Fingers must be kept out of a toothed belt drive on the side of a conveyor. The drive sits on a milled plate 100 mm wide, 186 mm high and 15 mm thick, whose back lies on the rail. From the upper pulley's axis the plate reaches 30 mm up and 156 mm down. The lower pulley, 53 mm across its flanges, is 120 mm below and moves 3 mm either way for tension. The furthest shaft end stands 39 mm from the rail. Each long edge of the plate has two M4 threads, 30 and 110 mm below the upper axis and 7.5 mm from the rail. Nothing may stand out more than 60 mm from the rail. We need 200 a year.

A five-sided lid over the plate does the job, and at this size it folds from one blank of 1.5 mm steel. It is 43 mm deep outside, 41.5 mm inside, which clears the shaft end by 2.5 mm.

The two long sides run the full depth and lap over the plate's edges, where four 5 mm holes meet the M4 threads. The screws go in from the side, so the front stays plain and the guard lifts straight off for tensioning. The two short ends stop 0.5 mm above the plate's face, so they never hold the guard off its seat. The long sides are 100.5 mm apart inside and 103.5 mm outside. At exactly the plate's width of 100 mm, a powder coat of some 0.08 mm on each would make the guard jam and scrape. The extra 0.5 mm takes both coats and leaves some 0.34 mm for the folding tolerance; the screws then draw the sides on to the plate.

The corners are left open, with gaps of about 3.5 mm between the folded edges. No finger passes, and no corner needs welding. The lower pulley at the end of its travel still clears the end wall by 5 mm. Powder coating protects the mild steel.

The model, in OpenSCAD:

```openscad
// Drive guard.

$fn = 96;

RAIL_H = 60;
PLATE_T = 15;
PLATE_W = 100;
MOTOR_PLATE_DROP = 156;
GUARD_DEEP = 43;
GUARD_PLAY = 0.5;  // over the plate's width, for the powder coat and the folding tolerance
GUARD_SCREWS = [-30, -110];
SHEET = 1.5;
BEND_R = 1.5;
eps = 0.01;

// Rectangle between two corners, with its upper corners rounded.
module round_top(x0, x1, bottom, top, r) {
    hull() {
        translate([x0, bottom]) square([x1 - x0, top - r - bottom]);
        for (x = [x0 + r, x1 - r])
            translate([x, top - r]) circle(r);
    }
}

// Section of a bent sheet, open at the bottom, by its outside sizes.
module folded(x0, x1, top, deep, t = SHEET, r = BEND_R) {
    difference() {
        round_top(x0, x1, top - deep, top, r + t);
        round_top(x0 + t, x1 - t, top - deep - eps, top - t, r);
    }
}

// A lid open toward -z, by its outside sizes, with open corners.
module pan(half_x, y0, y1, top, deep_x, deep_y) {
    out = SHEET + BEND_R;
    translate([0, y1 - out - 1, 0])
        rotate([90, 0, 0])
            linear_extrude(y1 - y0 - 2 * out - 2)
                folded(-half_x, half_x, top, deep_x);
    rotate([90, 0, 90])
        linear_extrude(2 * (half_x - out - 1), center = true)
            folded(y0, y1, top, deep_y);
}

difference() {
    pan((PLATE_W + GUARD_PLAY) / 2 + SHEET, -MOTOR_PLATE_DROP, RAIL_H / 2,
        GUARD_DEEP, GUARD_DEEP, GUARD_DEEP - PLATE_T - 0.5);
    for (y = GUARD_SCREWS)
        translate([0, y, PLATE_T / 2])
            rotate([0, 90, 0])
                cylinder(d = 5, h = 2 * PLATE_W, center = true);
}
```
